The arm lock of a folding drone pulls through a short link, an M5 threaded rod with a cross pin at each end. The same pin is wanted for both ends.

1. At one end the pin turns in a lever, in 12.5 mm bores through two ribs, 8 to 11.6 mm from the middle, and two cheeks, 20 to 24 mm from it.
2. At the other it is hooked by hand into a 12.1 mm round groove across two aluminium ears, which leave a 9 mm slot for the rod.
3. The rod crosses the pin at mid-length. Its position sets the lock's tension and is fixed by a nut.
4. Pull in flight: 510 N.
5. The pin is hooked and unhooked at every job, in grit and fertiliser.
6. 160,000 a year.

Grit and daily hooking call for a hard surface, and fertiliser for stainless steel. Grade 420 gives both: it is hardened to about 50 HRC, with a low temper near 200 °C that keeps it stainless, then ground and passivated.

The bores fix the diameter at 12 mm nominal, and I grind to 11.94 so that the pin drops into its groove without searching. At 46 mm long it fills the lever's cheeks but stays 1 mm inside their outer faces. The ends have 0.5 mm chamfers.

An M5 thread goes right through the middle, so the rod can be screwed in or out to set the tension. That hole is the weak section. With the nearest supports about 10 mm from the middle, 510 N bends it with 255 × 10 = 2.6 N m, or about 40 MPa, which is little for hardened steel.

A plain cylinder needs no turning. At this volume it is cropped and chamfered on a header, then cross-drilled and tapped before it is hardened.

CAD program (build123d, mm):

```python
"""Link pin."""

import math
from collections import namedtuple
from build123d import *

PITCH = {3: 0.5, 4: 0.7, 5: 0.8, 6: 1, 8: 1.25, 10: 1.5}
BARREL_D = 12
BARREL_L = 46
X = Vector(1, 0, 0)
Z = Vector(0, 0, 1)
CUT = Mode.SUBTRACT


def facing(at, z, x=None):
    return Location(Plane(Vector(at), x_dir=x, z_dir=Vector(z)))


def bends(corners, radii, closed=False):
    """For each corner of a line: where its radius begins, its middle, and where it ends."""
    out = []
    for k, (b, r) in enumerate(zip(corners, radii)):
        if not r or not closed and k in (0, len(corners) - 1):
            out.append((b, None, b))
            continue
        u, v = (corners[k - 1] - b).normalized(), (corners[(k + 1) % len(corners)] - b).normalized()
        half = math.radians(u.get_angle(v)) / 2
        out.append((b + u * (r / math.tan(half)), b + (u + v).normalized() * (r / math.sin(half) - r), b + v * (r / math.tan(half))))
    return out


def rounded_line(corners, radii, closed=False):
    turns, edges = bends(corners, radii, closed), []
    for k, (a, m, b) in enumerate(turns):
        if m is not None:
            edges.append(Edge.make_three_point_arc(a, m, b))
        if closed or k < len(turns) - 1:
            edges.append(Edge.make_line(b, turns[(k + 1) % len(turns)][0]))
    return Wire(edges)


def outline(corners, z=0, inset=0):
    """A closed outline through corners (x, y) or (x, y, radius), moved inward by inset."""
    pts = [Vector(c[0], c[1], z) for c in corners]
    sense = math.copysign(1, sum(a.cross(b).Z for a, b in zip(pts, pts[1:] + pts[:1])))
    moved, radii = [], []
    for k, (b, c) in enumerate(zip(pts, corners)):
        u, v = (b - pts[k - 1]).normalized(), (pts[(k + 1) % len(pts)] - b).normalized()
        m, n = Z.cross(u) * sense, Z.cross(v) * sense
        moved.append(b + (m + n) * (inset / (1 + m.dot(n))))
        radii.append(max(c[2] - inset * math.copysign(1, u.cross(v).Z * sense), 0.3) if len(c) > 2 and c[2] else 0)
    return rounded_line(moved, radii, True)


def turned(profile, at=Location()):
    """A profile (r, z) or (r, z, radius) revolved about z."""
    return Solid.revolve(Plane.XZ * Face(outline(profile)), 360, Axis.Z).moved(at)


Bore = namedtuple("Bore", "at along d depth tap ream", defaults=(0, False))


def tapped(at, along, size, thread):
    """A metric thread of that depth, with its core hole three pitches deeper."""
    return Bore(Vector(at), Vector(along).normalized(), size, thread + 3 * PITCH[size], thread)


def core_size(hole):
    return round((hole.d - PITCH[hole.d]) * 20 + 0.01) / 20 if hole.tap else hole.d


def drill(holes):
    for h in holes:
        r = core_size(h) / 2
        mouth = [(h.d / 2, -1), (h.d / 2, h.tap), (r, h.tap)] if h.tap else [(r, -1)]
        add(turned([(0, -1), *mouth, (r, h.depth), (0, h.depth + 0.6 * r)], facing(h.at, h.along)), mode=CUT)


BARREL_RUN = BARREL_D - 0.06
BARREL = [(0, BARREL_L / 2), (BARREL_D / 2 - 0.5, BARREL_L / 2), (BARREL_RUN / 2, BARREL_L / 2 - 0.5), (BARREL_RUN / 2, 0.5 - BARREL_L / 2), (BARREL_D / 2 - 0.5, -BARREL_L / 2), (0, -BARREL_L / 2)]
BARREL_HOLES = [tapped((BARREL_D / 2, 0, 0), -X, 5, BARREL_D + 2)]
profile = BARREL
holes = BARREL_HOLES

with BuildPart() as pin:
    add(turned(profile))
    drill(holes)

result = pin.part
```
